The core and coils hang from the transformer's lid, and two feet support them on the tank floor. Heights are from that floor, y from the core's middle.

- Core, 141 deep, and clamp flanges: undersides at 24. The flanges have 11 mm holes at y = ±98.
- Locating pin on the floor at y = 0: 20 in diameter, 20 high, pointed by a 5 mm chamfer. The works are lowered onto it blind.
- Rubber pads at y = ±50, glued into the foot before the works are lowered: 45 in diameter, 12 thick, 9.5 under load. They must stay put and let the works settle or rise by 2.

The floor is flat for 260 across. Works and lid weigh an estimated 713 kg; let the feet bear it all, 3.5 kN each. The core is earthed elsewhere, so it may not touch the tank here. Hot oil, 100 °C, for 25 years. We build 1,000 transformers a year, hence 2,000 feet.

A foot of densified wood carries the load and insulates the core from the floor. It is a sawn board, 250 x 80 x 20, with everything else cut from below.

At 20 thick it hangs 4 above the floor, so there would still be 2 left under it if it settled by 2. The pads sit in pockets 5.5 deep, which with those 4 make their loaded 9.5. Under load a pad spreads to about 51. When the works settle by 2 it is 7.5 thick and spreads to 45 x √(12/7.5) = 57, so the pockets are 60 wide. In a pocket of 52 it would fill the room after only 0.5 and then hardly give. Pockets of 60 leave 4 of wood beside the pin's countersink and 5.8 beside those of the screws.

The pin's hole is 21, with a 32 mm countersink. The pin's tip is 10 across, so it is caught from up to 11 mm off centre. It ends 4 below the core.

Countersinks 24.4 wide sink the heads of its two M10 screws by 1, clear of the floor.

Each pad bears 1.75 kN. With the load spread over the core's depth, the middle bends by 1,750 x (50 - 35) = 26 N m. Leaving out the countersink's width, that is 26,000/(48 x 20²/6) = 8 MPa.

The model, in CadQuery:

```python
"""Core foot. Its underside lies on z = 0."""

import cadquery as cq

CLEAR = {4: 4.5, 5: 5.5, 6: 6.6, 8: 9, 10: 11, 12: 13, 16: 17.5, 20: 21}
SUNK_HEAD = 2.24
PAD_T = 2  # pressboard washers and liners
LOCATOR_D = 20
PACKETS = [(145, 45), (130, 78), (110, 105), (85, 126), (55, 141)]  # strip width, depth over that step
CORE_D = PACKETS[-1][1]
FOOT_L, FOOT_W, FOOT_SUNK, WOOD_T = 250, 80, 1, 20
FOOT_PAD_SET = 9.5
FOOT_PAD_Y = 50
FOOT_GAP, FOOT_POCKET_D = 4, 60  # a pad spreads to 57 when the works settle by 2
FOOT_POCKET_H = FOOT_PAD_SET - FOOT_GAP
CLAMP_GAUGE = 25.5
CLAMP_Y = CORE_D / 2 + PAD_T
ROD_Y = CLAMP_Y + CLAMP_GAUGE
FOOT_HOLES = [(0, LOCATOR_D + 1, 32), *[(y, CLEAR[10], SUNK_HEAD * 10 + 2 * FOOT_SUNK) for y in (-ROD_Y, ROD_Y)]]  # y, diameter, countersink

foot = cq.Workplane("XY").box(FOOT_W, FOOT_L, WOOD_T, centered=(True, True, False))
for y, diameter, mouth in FOOT_HOLES:
    foot = foot.faces("<Z").workplane(origin=(0, y, 0)).cskHole(diameter, mouth, 90)
foot = (
    foot.faces("<Z")
    .workplane(origin=(0, 0, 0))
    .pushPoints([(0, -FOOT_PAD_Y), (0, FOOT_PAD_Y)])
    .circle(FOOT_POCKET_D / 2)
    .cutBlind(-FOOT_POCKET_H)
)

result = foot
```
